We need a lid for the battery opening in the top deck of an indoor inspection robot, 200 a year. Dealers take it off to change packs.

Measure from the centre of the opening, which is 218 mm long and 76 mm wide. A 3 mm foam ring is bonded to the deck round it. The ring's outer edge lies 136.5 mm ahead, 128.5 mm behind and 43.5 mm to each side. Its outboard front corner has a radius of 31.5 mm.

The lid seats on two M3 threaded standoffs, 4.2 mm across, 2 mm above the deck: one 117 mm ahead on the centre line, one 117 mm behind and 26 mm inboard. Inboard, the deck is flat for only 48 mm. A stiffening angle is bonded underneath and a pull on top, so both faces must be flat. Someone may press on the lid with 100 N. Nothing may catch a sleeve.

The lid has to press the foam evenly and survive a hand. I make it a flat plate, 270 × 92 mm, which reaches 2.5 mm past the foam all round. Its large corner, 34 mm, runs concentric with the foam's.

The standoffs stop it 2 mm above the deck, so the 3 mm foam is squeezed by a third. Round a 3.4 mm hole each standoff bears on a ring only 0.4 mm wide, 4.8 mm², so the screws get 0.5 N m and no more. That pulls with about 830 N, or 174 MPa on the aluminium, which yields at about 190 MPa.

Between the standoffs, 235 mm apart, 100 N bends it by 100 × 0.235 / 4 = 5.9 N m. A section of 92 × 3 mm sees 43 MPa, even without the angle. Aluminium 5052-H32 takes that easily and does not rust where the powder coat chips. The 3 mm also leaves over 1 mm of metal under the countersunk M3 heads, which lie flush.

It is laser-cut, then countersunk in a jig. Its upper edge stands 5 mm above the deck, where a sharp one would catch a sleeve, so a router with a guided cutter rounds it to 1 mm all round, and the lower one is deburred. The outline has no finger notches: even one 8 mm wide and 2.5 mm deep would catch a sleeve with its sharp corners, and the pull lifts the lid without them.

CAD program (FreeCAD, mm):

```python
"""Hatch. The centre of the opening is at x = 191, y = -186; x runs to the rear, y inboard, and z up from the lid's underside."""

import FreeCAD as App
import Part
from FreeCAD import Vector

HATCH = [(52, -232, 34), (322, -232, 4), (322, -140, 4), (52, -140, 4)]
HATCH_T = 3
HATCH_Y = -186
HATCH_SCREWS = [(74, HATCH_Y), (308, -160)]
HATCH_EDGE_R = 1  # of the upper edge, so that it catches no sleeve; the lower one is deburred
CLEAR = {3: 3.4, 4: 4.5, 5: 5.5, 6: 6.6, 8: 9}
HEADS = {
    "Cap": {3: (5.5, 3, 2.5), 4: (7, 4, 3), 5: (8.5, 5, 4), 6: (10, 6, 5), 8: (13, 8, 6)},
    "Button": {3: (5.7, 1.65, 2), 4: (7.6, 2.2, 2.5), 5: (9.5, 2.75, 3), 6: (10.5, 3.3, 4), 8: (14, 4.4, 5)},
    "Sunk": {3: (6.72, 1.86, 2), 4: (8.96, 2.48, 2.5), 5: (11.2, 3.1, 3), 6: (13.44, 3.72, 4)},
    "Flange": {6: (13.6, 3.3, 4)},
}


def pad(corners, amount):
    """A plate on z = 0 from the corners of a rectangle, each with its radius."""
    (x0, y0, _), (x1, y1, _) = corners[0], corners[2]
    plate = Part.makeBox(x1 - x0, y1 - y0, amount, Vector(x0, y0, 0))
    for x, y, r in corners:
        middle = Vector(x, y, amount / 2)
        plate = plate.makeFillet(r, [e for e in plate.Edges if (e.CenterOfMass - middle).Length < 0.01])
    return plate


def holes(shape, z, points, d, depth, sink):
    """Holes down from z; sink is a 90 degree countersink's diameter."""
    sink_depth = (sink - d) / 2
    for x, y in points:
        shape = shape.cut(Part.makeCylinder(d / 2, depth, Vector(x, y, z - depth)))
        shape = shape.cut(Part.makeCone(d / 2, sink / 2, sink_depth, Vector(x, y, z - sink_depth)))
    return shape


hatch = pad(HATCH, HATCH_T)
hatch = hatch.makeFillet(HATCH_EDGE_R, [e for e in hatch.Edges if e.CenterOfMass.z > HATCH_T - 0.01])
hatch = holes(hatch, HATCH_T, HATCH_SCREWS, CLEAR[3], HATCH_T, sink=HEADS["Sunk"][3][0])

result = hatch
Part.show(result)
```
